- Holds eight fine wires where they leave the middle of a robot's last joint, so that they twist inside the joint and do not pull on the circuit board beyond.
- Datum: joint axis, on the output flange's front face.
- Flange: a Ø23.5 well in the middle; two M2.5 threads at x = ±22, usable to 4 mm deep.
- Wires: held within 1 mm of the axis in a slit silicone bush made for a Ø4.5 hole in a 1 mm panel. They must go in from the side, one by one. The thickest is under 2 mm.
- Room: a round pocket, Ø53, closes over it.
- The joint turns a full turn each way.
- One a product, 1,500 a year.

The bush sets the thickness at 1 mm, and the part can stay flat, so I cut it by laser from 304 sheet and tumble it to take off edges that could nick the wires.

It is a strap, 3 mm wide, between two Ø7 eyes on the flange's screws. The wires need a Ø4.5 eye with a 2 mm mouth to one side. In a straight strap, that hole would cut right through. So the strap bows 3.6 mm to the other side and passes behind the eye, where about 2.3 mm of metal stays whole.

The eye's centre lies 0.5 mm off the axis, within the 1 mm allowed. The inner corners where eye and strap meet are rounded to 0.5 mm. The ends reach a radius of 25.5 mm, inside the pocket's 26.5.

The part in FreeCAD (millimetres):

```python
"""Wire clamp."""

import math

import FreeCAD as App
import Part
from FreeCAD import Vector

BOARD_HOLE = 2.7
TOOL_BOARD_EAR = 7
TOOL_POST_X = 22
CLAMP_BOW, CLAMP_W, CLAMP_T = 3.6, 3, 1
CLAMP_EYE = 4.5
CLAMP_MOUTH = 2
CLAMP_EYE_AT = (0, -0.5)
CLAMP_FILLET = 0.5


def make_wire_clamp():
    ear_r = TOOL_BOARD_EAR / 2
    eye_r = CLAMP_EYE / 2 + 1.5
    eye = Vector(*CLAMP_EYE_AT, 0)

    # The bow's centre line runs through both posts
    bow_r = (TOOL_POST_X**2 + CLAMP_BOW**2) / (2 * CLAMP_BOW)
    bow_y = bow_r - CLAMP_BOW
    inner_r = bow_r - CLAMP_W / 2
    outer_r = bow_r + CLAMP_W / 2

    def on_bow(r, angle):
        """Point at radius r about the bow's centre, angle from straight down."""
        return Vector(r * math.sin(angle), bow_y - r * math.cos(angle), 0)

    def ear_angle(r):
        """Angle at which the bow's side of radius r meets the ear."""
        return math.atan2(TOOL_POST_X, bow_y) - math.acos(
            (r**2 + bow_r**2 - ear_r**2) / (2 * r * bow_r))

    def flip(p):
        return Vector(-p.x, p.y, p.z)

    # Fillet between the eye and the upper side of the bow
    fillet_r = inner_r - CLAMP_FILLET
    eye_d = bow_y - eye.y
    fillet_angle = math.acos(
        (fillet_r**2 + eye_d**2 - (eye_r + CLAMP_FILLET)**2) / (2 * fillet_r * eye_d))
    centre = on_bow(fillet_r, fillet_angle)
    bow_end = on_bow(inner_r, fillet_angle)
    eye_end = eye + (centre - eye) * (eye_r / (eye_r + CLAMP_FILLET))
    towards_corner = (bow_end - centre) + (eye_end - centre)
    towards_corner.normalize()
    fillet_mid = centre + towards_corner * CLAMP_FILLET

    ear_low = on_bow(outer_r, ear_angle(outer_r))
    ear_high = on_bow(inner_r, ear_angle(inner_r))
    bow_mid = on_bow(inner_r, (ear_angle(inner_r) + fillet_angle) / 2)

    right = [
        (ear_low, Vector(TOOL_POST_X + ear_r, 0, 0), ear_high),
        (ear_high, bow_mid, bow_end),
        (bow_end, fillet_mid, eye_end),
    ]
    left = [(flip(c), flip(b), flip(a)) for a, b, c in reversed(right)]
    arcs = (
        [(flip(ear_low), on_bow(outer_r, 0), ear_low)]
        + right
        + [(eye_end, eye + Vector(0, eye_r, 0), flip(eye_end))]
        + left
    )
    outline = Part.Wire([Part.Arc(a, b, c).toShape() for a, b, c in arcs])
    clamp = Part.Face(outline).extrude(Vector(0, 0, CLAMP_T))

    cuts = [
        Part.makeCylinder(BOARD_HOLE / 2, CLAMP_T + 2, Vector(x, 0, -1))
        for x in (-TOOL_POST_X, TOOL_POST_X)
    ]
    eye_hole = Part.makeCylinder(CLAMP_EYE / 2, CLAMP_T + 2, eye - Vector(0, 0, 1))
    mouth = Part.makeBox(CLAMP_MOUTH, 2 * CLAMP_W, CLAMP_T + 2,
                         eye + Vector(-CLAMP_MOUTH / 2, 0, -1))
    for tool in cuts + [eye_hole, mouth]:
        clamp = clamp.cut(tool)
    return clamp.removeSplitter()


result = make_wire_clamp()
Part.show(result)
```
